This upright plate is the rear half of a tree grapple's frame. Measure from the jaw pivot, seen from outside, x to the right and z up.

- Pivot: a boss with a 76 mm spigot, welded in; up to 120 kN.
- Two 32 mm cylinder pins at (±140, 73), which also lie in bosses welded to the inner face; 46 kN each.
- Two ear plates, between x = 108 and 123 each side. They bridge the plate at z = 451, and their legs stand 16.3 mm out from its inner face.
- A power unit enters from outside. It fills x = -90 to 94, z = 80 to 430.
- Side covers lie on the edges: level at z = 451 out to x = 169, 45 degrees down to (218, 402), then straight down. Their bends have 5 mm inside radius. An M6 screw enters each side at z = 325.
- Charging socket, 22 mm neck, at (168, 300); antenna, M10, at (182, 385).

Bark and grit rub the lower edge. We need 40 a year.

The plate ties the pivot, the cylinder pins and the ear plates together in one plane, so a flat laser-cut piece does the job. It is 15 mm thick, which leaves 1.3 mm to the ears' legs for the plate's thickness tolerance. Even without help from its boss, a cylinder pin presses on it with only 46 kN / (32 × 15 mm) = 96 MPa. I choose 450 HB wear steel for the rubbing at the lower edge.

The power unit sets the window: 200 mm wide, from z = 75 to 438, with 12 mm corners. Between it and the pivot hole 37 mm of plate remains. That hole is 76.4 mm, so the turned spigot drops in before welding. The cylinder pins have only 0.08 mm play, too little for a laser-cut hole: their two holes are cut at 29 mm and line-bored to 32 mm together with their bosses, after welding.

The outer edges follow the side covers, and their corners are trimmed to clear the inside of the covers' bends. The M6 holes are drilled 19 mm into the edges at mid-thickness. Socket and antenna get plain holes of 22.3 and 10.5 mm.

The model, in build123d:

```python
"""Rear plate, drawn flat: origin on the pivot's axis in the inner face, x as in the brief, y for the brief's z, thickness toward the outside.

CHARGE_AT and ANTENNA_AT give x as seen from the frame's front, so their holes are cut at -x.
"""

from build123d import *

PLATE = 15  # quenched 450 HB plate
MAIN_X, MAIN_TOP, MAIN_BOTTOM = 218, 451, -65
POD_SLOPE = 50  # the side covers slope at 45 degrees over about this height
MAIN_FLANK = ((MAIN_X, 205), (196, 84), (130, -42))
MAIN_FOOT_X = 100
MAIN_CREST = 474  # between the ear plates
WINDOW_X, WINDOW_Z, WINDOW_R = 100, (75, 438), 12  # service window
EAR_X = 108
RAM_PIN = 32
PIVOT_SPIGOT = 76
SPIGOT_PLAY = 0.4  # of a turned spigot in a cut hole
RAM_TOP = (-140, 73)  # upper cylinder pin
POD_SCREW_Z = 325
POD_TAP = (6, 19)
PANEL_HOLE = 22.3  # IEC 60947-5-1 panel hole
CHARGE_AT = (-168, 300)  # charging socket, on the rear plate in the lee of an ear plate
ANTENNA_AT, ANTENNA_HOLE = (-182, 385), 10.5


def place(origin, z, x=None):
    return Location(Plane(origin=origin, z_dir=z, x_dir=x))


holes = [(ANTENNA_AT, ANTENNA_HOLE), (CHARGE_AT, PANEL_HOLE)]

crest = EAR_X - SPIGOT_PLAY
with BuildPart() as plate:
    with BuildSketch():
        with BuildLine():
            Polyline((0, MAIN_BOTTOM), (MAIN_FOOT_X, MAIN_BOTTOM), MAIN_FLANK[2])
            ThreePointArc(*MAIN_FLANK)
            Polyline(MAIN_FLANK[0], (MAIN_X, MAIN_TOP - POD_SLOPE - 2), (MAIN_X - 1, MAIN_TOP - POD_SLOPE + 1), (MAIN_X - POD_SLOPE + 1, MAIN_TOP - 1),
                     (MAIN_X - POD_SLOPE - 2, MAIN_TOP), (crest, MAIN_TOP), (crest, MAIN_CREST), (0, MAIN_CREST))
            mirror(about=Plane.YZ)
        make_face()
        with Locations((0, sum(WINDOW_Z) / 2)):
            RectangleRounded(2 * WINDOW_X, WINDOW_Z[1] - WINDOW_Z[0], WINDOW_R, mode=Mode.SUBTRACT)
        Circle((PIVOT_SPIGOT + SPIGOT_PLAY) / 2, mode=Mode.SUBTRACT)
        with Locations(RAM_TOP, (-RAM_TOP[0], RAM_TOP[1])):
            Circle(RAM_PIN / 2, mode=Mode.SUBTRACT)
        for (x, z), d in holes:
            with Locations((-x, z)):
                Circle(d / 2, mode=Mode.SUBTRACT)
    extrude(amount=PLATE)
    with Locations(*[place((s * MAIN_X, POD_SCREW_Z, PLATE / 2), (s, 0, 0)) for s in (-1, 1)]):
        Hole(POD_TAP[0] / 2, POD_TAP[1])

result = plate.part
```
